On each side of a toy gearbox, a crank swings a limb round a 6 mm radius at 44 rpm, with up to 12 N·mm. Distances run outward from the gearbox's middle plane. The axle ends in a 2 mm hexagon at 15.5 mm, and this piece must also be that axle's bearing, in an ABS cup with a 6 mm bore and its floor at 11.3 mm. The case's face is at 15.2 mm. A socket on it stands out further, with its nearest corner 10.2 mm from the axis. The limb's eye is 4.7 mm wide and lies between 17.7 and 23 mm; it bears 0.32 N. A push-in knob caps it at 23.3 mm. The knob's 2.35 mm stem has barbs 3 mm across that catch 6.8 mm below that level. Opposite the limb, 4.7 mm from the axis, a toy wheel's peg needs a 3.6 mm hexagon hole. The need is 200,000 a year, fitted by hand.

The hub does two jobs. Outside, it is a 5.85 mm journal in the case's cup; inside, a hexagon socket grips the axle. Small ribs on the socket's flats crush as it goes on, so a child can press it home and it still carries 12 N·mm. Acetal runs dry in ABS.

The disc is 15.6 mm across, with a 7.8 mm lobe under the crank pin. The lobe sweeps a radius of 6 + 3.9 = 9.9 mm and clears the case's socket by 0.3 mm. A larger lobe would soon strike it. The disc is hollow behind, which keeps its walls near 1.2 mm.

The crank pin is 4.3 mm at its end and stands on a collar that keeps the limb off the disc. It is bored 2.4 mm, widening to 3.2 mm behind a step where the knob's barbs catch. Two mould pins meet at that step, so the undercut needs no slide. The wheel's hexagon hole goes through the disc's 1.6 mm, but its inner corner overlaps the hub by 0.35 mm and ends there, so the peg must reach no deeper.

The model, in build123d:

```python
"""Crank disc."""

from functools import cache
from math import radians, tan
from build123d import *

DRAFT = 0.7
RIM = 1.2
EDGE_R, LEAD = 0.4, 0.3  # broken edges and lead-in chamfers
END_PLAY, SLIP, SEAT_L = 0.2, 0.05, 2.8  # end play, a seat's clearance, and the undrafted length of a seat
RUN = 0.15  # play of a wheel or hub in its bearing
STEEL_GRIP = 0.02
CRUSH, CRUSH_RIB_D = 0.1, 0.5  # interference at the narrow ribs and flats that a push fit crushes
BARB = 0.3
THROW = 6
AXLE_AF = 2
AXLE_L = 31
CUP_D = 6
CUP_X = 11.3
PIN_D, PIN_BORE, PIN_END_X = 4.3, 2.4, 23.3
COLLAR_D = 6.5
COLLAR_X = 17.5
DISC_D, SKIRT_X, DISC_X, DISC_TAPER, LOBE_D, LOBE_BLEND = 15.6, 15.6, 17.2, 3, 7.8, 1.5
WHEEL_PEG_AF, WHEEL_PEG_R = 3.6, 4.7
STEM_CATCH = 6.8
CATCH_X, CATCH_BORE = PIN_END_X - STEM_CATCH, PIN_BORE + 2 * BARB + END_PLAY
SLOPE = tan(radians(DRAFT))
STANDING = (Align.CENTER, Align.CENTER, Align.MIN)


def rod(d, start, end, mode=Mode.ADD):
    """A plain pin or hole along Z."""
    with Locations((0, 0, min(start, end))):
        Cylinder(d / 2, abs(end - start), align=STANDING, mode=mode)


def cone(d_start, d_end, start, end, mode=Mode.ADD):
    """A cone along Z."""
    low, high = (d_start, d_end) if end > start else (d_end, d_start)
    with Locations((0, 0, min(start, end))):
        Cone(low / 2, high / 2, abs(end - start), align=STANDING, mode=mode)


def boss(d, root, tip, mode=Mode.ADD):
    """A drafted boss or cored hole along Z, d across at its tip."""
    cone(d + 2 * SLOPE * abs(tip - root), d, root, tip, mode)


def lead_in(d, mouth, way, size=LEAD):
    """The chamfer of a hole that runs from its mouth along way."""
    cone(d + 2 * size, d - 2 * size, mouth, mouth + 2 * size * way, Mode.SUBTRACT)


def limb_pin(root):
    """A drafted pin for the limb to run on, with a chamfered tip."""
    boss(PIN_D, root, PIN_END_X - END_PLAY)
    cone(PIN_D, PIN_D - 2 * END_PLAY, PIN_END_X - END_PLAY, PIN_END_X)


def knob_seat(back):
    """The bore of such a pin: a knob's barbs pass its throat and catch behind the step."""
    boss(PIN_BORE, PIN_END_X, CATCH_X + SEAT_L, Mode.SUBTRACT)
    rod(PIN_BORE, CATCH_X, CATCH_X + SEAT_L, Mode.SUBTRACT)
    boss(CATCH_BORE, back, CATCH_X, Mode.SUBTRACT)
    lead_in(PIN_BORE, PIN_END_X, -1)


def axle_socket():
    """A hexagon for the output axle, with a crush rib on each flat."""
    with BuildSketch(mode=Mode.PRIVATE) as outline:
        RegularPolygon((AXLE_AF - STEEL_GRIP) / 2, 6, major_radius=False)
        with PolarLocations((AXLE_AF - CRUSH + CRUSH_RIB_D) / 2, 6, 30):
            Circle(CRUSH_RIB_D / 2, mode=Mode.SUBTRACT)
    return outline.sketch


def crank_outline(gap=0):
    """The crank disc with its lobe on +X."""
    with BuildSketch(mode=Mode.PRIVATE) as outline:
        Circle(DISC_D / 2 + gap)
        with Locations((THROW, 0)):
            Circle(LOBE_D / 2 + gap)
        fillet([v for v in outline.vertices() if abs(v.Y) > 1], LOBE_BLEND)
    return outline.sketch


@cache
def make_crank_disc():
    with BuildPart() as crank:
        extrude(Pos(Z=SKIRT_X) * crank_outline(), DISC_X - SKIRT_X, taper=DISC_TAPER)
        fillet(crank.edges().group_by(Axis.Z)[-1], EDGE_R)
        rod(DISC_D - 2 * RIM, SKIRT_X, DISC_X - RIM, Mode.SUBTRACT)
        fillet(crank.edges().filter_by_position(Axis.Z, DISC_X - RIM - SLIP, DISC_X - RIM + SLIP), LEAD)
        # Hub: the output axle's journal, with a socket for its end
        boss(CUP_D - RUN, DISC_X - RIM, CUP_X + END_PLAY)
        extrude(Pos(Z=CUP_X) * axle_socket(), AXLE_L / 2 - CUP_X, mode=Mode.SUBTRACT)
        lead_in(AXLE_AF, CUP_X + END_PLAY, 1)
        # Hollow crank pin on a collar
        with Locations((THROW, 0)):
            rod(COLLAR_D, DISC_X - RIM, COLLAR_X)
            limb_pin(COLLAR_X)
            knob_seat(SKIRT_X)
        # Hexagon hole for the toy wheel's peg
        with BuildSketch(Plane.XY.offset(SKIRT_X)):
            with Locations((-WHEEL_PEG_R, 0)):
                RegularPolygon(WHEEL_PEG_AF / 2, 6, major_radius=False)
        extrude(amount=DISC_X - SKIRT_X, mode=Mode.SUBTRACT)
    return crank.part


result = make_crank_disc()
```
